Design the leg of a welded pedestal that carries a palletizing arm. Four stand at the corners of a rectangle, 740 by 840 mm between centres. Each stands upright between two horizontal steel plates whose faces are 860 mm apart, and is welded to both.

Rails of 80 mm square tube run to the neighbouring legs and are cut to suit. They meet the two inward flanks at 245 and 820 mm above the lower plate, with their centres 23 mm outboard of the leg's own. They need flat ground to weld on. So do two 10 mm gussets, one low on each outward flank, 58 mm from its middle.

When the arm swings hard, the leg's top is pushed sideways with 3.5 kN and may move 0.1 mm at most; plates and rails hold both ends square. Allow 30 kN of compression as well. It stands indoors, painted. We need 1,200 a year.

Sideways stiffness decides this part. A leg held square at both ends bends by F L³ / 12 E I and shears by F L / G A, where A is about 5/12 of a square tube's section. The upper rails hold the top 80 mm, so L is 780 mm. For a 150 mm square tube with 6 mm walls, I is about 11.5 × 10⁶ mm⁴ and A about 1,400 mm², so 3.5 kN moves it 0.06 + 0.02 = 0.08 mm. Over the full 860 mm it would move 0.104 mm, just too much, so the leg depends on these rails. A 120 mm tube with the same wall would move 0.15 mm even with them, and fail.

Strength is no issue: 30 kN over some 3,400 mm² is about 9 MPa, and the sideways push bends the leg with another 9 MPa. S235 is therefore enough, and it welds easily.

The corners have a radius of 12 mm, which leaves flats out to 63 mm from the centre. An 80 mm rail set 23 mm outboard ends exactly there, so its whole end lies on flat wall.

The leg is sawn square to 860 mm and has no holes. All it joins is welded on, so one cut at each end finishes it.

The model, in FreeCAD:

```python
"""Leg. It stands along z, with the origin in the middle of its length; the lower plate's face is at z = -430."""

import FreeCAD as App
import Part
from FreeCAD import Vector

PEDESTAL_H = 900
PLATE_T = 20
LEG = 150
LEG_WALL = 6
LEG_R = 12
LEG_L = PEDESTAL_H - 2 * PLATE_T


def rounded_bar(size, corner, length):
    bar = Part.makeBox(size, size, length, Vector(-size / 2, -size / 2, -length / 2))
    upright = [e for e in bar.Edges if abs(e.CenterOfMass.z) < 0.001]
    return bar.makeFillet(corner, upright)


def square_tube(size, wall, corner, length):
    outside = rounded_bar(size, corner, length)
    inside = rounded_bar(size - 2 * wall, corner - wall, length)
    return outside.cut(inside)


def make_leg():
    return square_tube(LEG, LEG_WALL, LEG_R, LEG_L)


result = make_leg()
Part.show(result)
```
